The bending wrist of a robot turns between two cheeks of its forearm and carries the last drive. Datum: where the bend axis (y) meets the flange axis (x), in mm.

- Cheeks: 86 apart, with bosses that come to 64 apart: Ø82 at the tip, Ø100 at the root.
- Left: the bend reducer's output, face y 28, Ø46, six M5 threads on Ø27. Their screws can only be put in from inside the wrist.
- Right: a bearing journal, face y −30, pilot Ø37, four M4 on Ø46.
- Front: the last reducer, face x 56, pilot Ø56, six M4 on Ø71.
- A pair of greased mitre gears, each about Ø32, meets at the datum.
- Swing: −130° to +105°.
- Top: a reamed Ø4 hole at x 0, y 16. A pin gauge in it and in the left cheek's hole at y 49 sets the bend to zero.
- Bend torque: 26 N m holding, 56 peak. Weight here loads every joint behind.
- Spatter; 300 a year.

Light weight and three machined faces round one hollow suit A356, sand-cast and milled on three sides.

The body is 60 mm wide, which leaves 2 mm to each boss. The front flange is Ø84, with a flat at y ±40 on each side, which leaves 3 mm to each cheek; the flanks are relieved round the bosses for the swing. A full round would leave 1 mm, which is too little: rim and cheeks would both be as cast, and sand casting holds such widths to about ±1 mm, so 0.5 + 0.5 mm a side would use it up before any core shift or paint. The flats are milled along with the side faces. Each ends at z ±√(42² − 40²) = ±12.8, short of the M4 threads, which begin at z ±15.75. Past about −110° the Ø84 cap over the last reducer swings in between the cheeks as well, with only 1 mm a side. Its designer is asked for flats at y ±41: they give it 2 mm, and leave 41 − 39.6 = 1.4 mm of its wall round the reducer's flange.

A Ø37 bore enters from the right and stops 6 mm short of the left face. That wall takes the six M5 screws from inside: their heads span 27 + 8.5 = 35.5 mm, so they pass down the bore. A Ø35 bore from the front meets it and makes room for the mitre gears.

The casting is the grease case too, with a nipple thread above and an outlet below.

CAD program (CadQuery, mm):

```python
"""Wrist."""

import math
import cadquery as cq

PITCH = {3: 0.5, 4: 0.7, 5: 0.8, 6: 1.0, 8: 1.25, 10: 1.5, 12: 1.75, 16: 2.0}
CLEAR = {3: 3.4, 4: 4.5, 5: 5.5, 6: 6.6, 8: 9, 10: 11, 12: 13.5, 16: 17.5}


def polar(r, angle):
    return r * math.cos(math.radians(angle)), r * math.sin(math.radians(angle))


def ring(circle, count, first=0):
    return [polar(circle / 2, first + 360 * k / count) for k in range(count)]


def tapped(face, at, size, depth):
    """Tapped holes stand at their major diameter, and the tap drill goes three pitches deeper."""
    pitch = PITCH[size]
    thread = face.pushPoints(at).circle(size / 2).extrude(-depth)
    drill = face.pushPoints(at).circle((size - pitch) / 2).extrude(-depth - 3 * pitch)
    return thread.union(drill)


def turned(profile):
    """Revolves (radius, y) points about the Y axis."""
    return cq.Workplane("XY").polyline(profile).close().revolve(360, (0, 0), (0, 1))


LEAD = 0.5  # lead-in chamfers
PIN = 4
FORK_GAP = 43
FORK_BOSS_Y = 32
FORK_BOSS = [(41, FORK_BOSS_Y), (50, 39), (50, FORK_GAP + 2)]  # radius and y: it flares into the cheek, with 9.5 of metal round the J5 unit's pocket
LEDGE_Y = 44
WAVE_OUT = 46
WAVE_BACK = 56
WAVE_SCREW = 5
WAVE_FLANGE_Z = (16, 24)
WAVE_CASE_HOLES = ring(71, 6, 30)
WAVE_OUT_HOLES = ring(27, 6)
J5_Y = LEDGE_Y - WAVE_FLANGE_Z[0]
WRIST_R = 40
WRIST_Y = 30
NOSE = 84
NOSE_X = (43, 56)
NOSE_FLAT = 40  # y of the flats on the flange's rim, which clear the cast cheeks
WRIST_BORE = 37
WRIST_FLOOR = 22
TRUNNION_SCREWS = ring(46, 4, 45)
WRIST_NIPPLE = cq.Workplane("XY", origin=(22, 0, WRIST_R + 4))
WRIST_ZERO = cq.Workplane("XY", origin=(0, 16, WRIST_R + 2))
WRIST_VENT = cq.Workplane(cq.Plane((22, 0, -WRIST_R), (1, 0, 0), (0, 0, -1)))  # grease outlet

# the casting
body = (
    cq.Workplane("XZ")
    .moveTo(NOSE_X[0] + 2, -WRIST_R)
    .lineTo(NOSE_X[0] + 2, WRIST_R)
    .lineTo(0, WRIST_R)
    .threePointArc((-WRIST_R, 0), (0, -WRIST_R))
    .close()
    .extrude(WRIST_Y, both=True)
)
rounded = (
    cq.Workplane("YZ", origin=(-WRIST_R, 0, 0))
    .rect(2 * (WRIST_Y + 1), 2 * (WRIST_R + 1))
    .extrude(90)
    .edges("|X")
    .fillet(12)
)
trunnion = cq.Workplane("XZ").circle(WRIST_R - 6).extrude(WRIST_Y, both=True)
nose = (
    cq.Workplane("YZ", origin=(NOSE_X[0], 0, 0))
    .circle(NOSE / 2)
    .extrude(NOSE_X[1] - NOSE_X[0])
    .faces("<X")
    .edges()
    .fillet(2)
    .intersect(cq.Workplane("XY").box(200, 2 * NOSE_FLAT, 200))
)
body = body.intersect(rounded).union(trunnion).union(nose)

# clears the fork's bosses
clearance = turned([*((r + 1.5, y - 1) for r, y in FORK_BOSS), (FORK_BOSS[0][0], FORK_GAP + 1)])
body = body.cut(clearance).cut(clearance.mirror("XZ"))

body = body.union(WRIST_NIPPLE.circle(10).extrude(-8))
body = body.union(WRIST_ZERO.rect(11, 11).extrude(-6).edges("|Z").fillet(2))

# right side: the bore and the trunnion's screws
r = WRIST_BORE / 2
body = body.cut(turned([(0, WRIST_FLOOR), (r, WRIST_FLOOR), (r, LEAD - WRIST_Y), (r + LEAD, -WRIST_Y), (0, -WRIST_Y)]))
body = body.cut(tapped(cq.Workplane("XZ", origin=(0, -WRIST_Y, 0)), TRUNNION_SCREWS, 4, 11))

# left side: the J5 unit's seat and screws
r = WAVE_OUT / 2
body = body.cut(turned([(0, J5_Y), (r, J5_Y), (r, WRIST_Y - LEAD), (r + LEAD, WRIST_Y), (0, WRIST_Y)]))
body = body.cut(
    cq.Workplane("XZ", origin=(0, J5_Y, 0))
    .pushPoints(WAVE_OUT_HOLES)
    .circle(CLEAR[WAVE_SCREW] / 2)
    .extrude(J5_Y - WRIST_FLOOR)
)

# ahead: the stepped bore and the case's screws
r = WAVE_BACK / 2
body = body.cut(
    cq.Workplane("XY")
    .polyline([
        (8, 0),
        (8, 35 / 2),
        (NOSE_X[1] - 4, 35 / 2),
        (NOSE_X[1] - 4, r),
        (NOSE_X[1] - LEAD, r),
        (NOSE_X[1], r + LEAD),
        (NOSE_X[1], 0),
    ])
    .close()
    .revolve(360, (0, 0), (1, 0))
)
body = body.cut(tapped(cq.Workplane("YZ", origin=(NOSE_X[1], 0, 0)), WAVE_CASE_HOLES, 4, 9.5))

# nipple, grease outlet and zero hole
body = body.cut(tapped(WRIST_NIPPLE, [(0, 0)], 6, 28))
body = body.cut(tapped(WRIST_VENT, [(0, 0)], 8, 24))
body = body.cut(WRIST_ZERO.circle(PIN / 2).extrude(-6))

result = body
```
